A pneumatic cylinder raises the front axle of an inspection vehicle, and two equal ribs hold its upper eye between them; four ribs a year are needed. Taking the 16 mm pin as datum, the front face of a 1.5 mm stainless bulkhead lies 63.5 mm behind it, and the top of a stainless cross beam 390 mm below it. The beam reaches 50 mm forward from the bulkhead's rear face. Behind the bulkhead, centred 10 mm below the pin, a 25 mm square stainless tube runs across as a stay and is welded to it. The eye is 20 mm wide and has a radius of 15 mm. The cylinder leans forward and down at 23 to 33 degrees from the vertical, and pushes or holds with up to 5 kN, shared by the pair.

Thin bulkhead sheet can't take 5 kN at one spot, so the rib's main job is to spread it. I cut it by laser from 5 mm 304 plate and let it run all the way down to the beam: a 414 mm edge is welded to the bulkhead, which takes most of the upright push in shear, and a 15 mm foot ties the rib to the beam. The level part of the push, up to 5 × sin 33° = 2.7 kN, would bend the sheet; it passes through it into the stay behind.

The eye has a radius of 17 mm round the 16 mm hole. Each rib carries 2.5 kN, so the pin bears with 2,500 / (16 × 5) = 31 MPa, and the net section beside the hole, 18 × 5 mm, has 28 MPa. Below the eye the front edge runs back toward the bulkhead, since little load is left there and the cylinder needs the room.

The two ribs are reamed in line after welding, because weld shrinkage would otherwise bind the pin. The program draws the finished 16 mm hole; the laser must cut it to 15.5 mm, or the reamer has nothing left to true up.

CAD program (build123d, mm):

```python
"""Lift rib."""

import math
from build123d import *

Y = Vector(0, 1, 0)
BULKHEAD_X = -665
BULKHEAD_T = 1.5
BEAM, BEAM_Z = 50, 625  # cross beam under the bulkhead
EDGE_BREAK = 0.2  # on the open edges of large sheets and tubes, which are brushed; small ones are tumbled
EYE_PIN = 16
LUG_T = 5
LUG_EAR = 17
BRIDGE_LIFT_TOP = (-600, 1040)


def facing(point, way):
    """A place whose z points that way."""
    return Plane(origin=point, z_dir=way).location


def belt(*circles):
    """A face whose edge runs anticlockwise round circles (x, y, radius); without a radius, a sharp corner."""
    circles = [(Vector(c[0], c[1]), c[2] if len(c) > 2 else 0) for c in circles]
    runs = []
    for (a, ra), (b, rb) in zip(circles, circles[1:] + circles[:1]):
        heading = math.atan2((b - a).Y, (b - a).X) + math.asin((ra - rb) / (b - a).length)
        out = Vector(math.sin(heading), -math.cos(heading))
        runs.append((a + out * ra, b + out * rb))
    edges = []
    for (p, q), (r, _) in zip(runs, runs[1:] + runs[:1]):
        edges.append(Edge.make_line(p, q))
        if (r - q).length > 1e-6:
            edges.append(Edge.make_tangent_arc(q, q - p, r))
    return Face(Wire(edges))


def slab(face, thickness, mode=Mode.ADD):
    """Extrudes a side view evenly to both sides."""
    extrude(Plane.XZ * face, amount=thickness / 2, both=True, mode=mode)


def pierce(d, *places, reach=9):
    """Holes through a wall."""
    with Locations(*places):
        Cylinder(d / 2, 2 * reach, mode=Mode.SUBTRACT)


def break_edges(sheet, edge_break):
    """Chamfers both faces of a flat or rolled sheet all round."""
    if edge_break:
        chamfer([edge for face in sheet.faces().sort_by(SortBy.AREA)[-2:] for edge in face.edges()], edge_break)


edge_break = EDGE_BREAK

back, foot = BULKHEAD_X + BULKHEAD_T - BRIDGE_LIFT_TOP[0], BEAM_Z + BEAM / 2 - BRIDGE_LIFT_TOP[1]
with BuildPart() as rib:
    slab(belt((back, foot), (back + 15, foot), (back + 30, -70), (0, 0, LUG_EAR), (back, 24)), LUG_T)
    break_edges(rib, edge_break)
    pierce(EYE_PIN, facing((0, 0, 0), Y))

result = rib.part
```
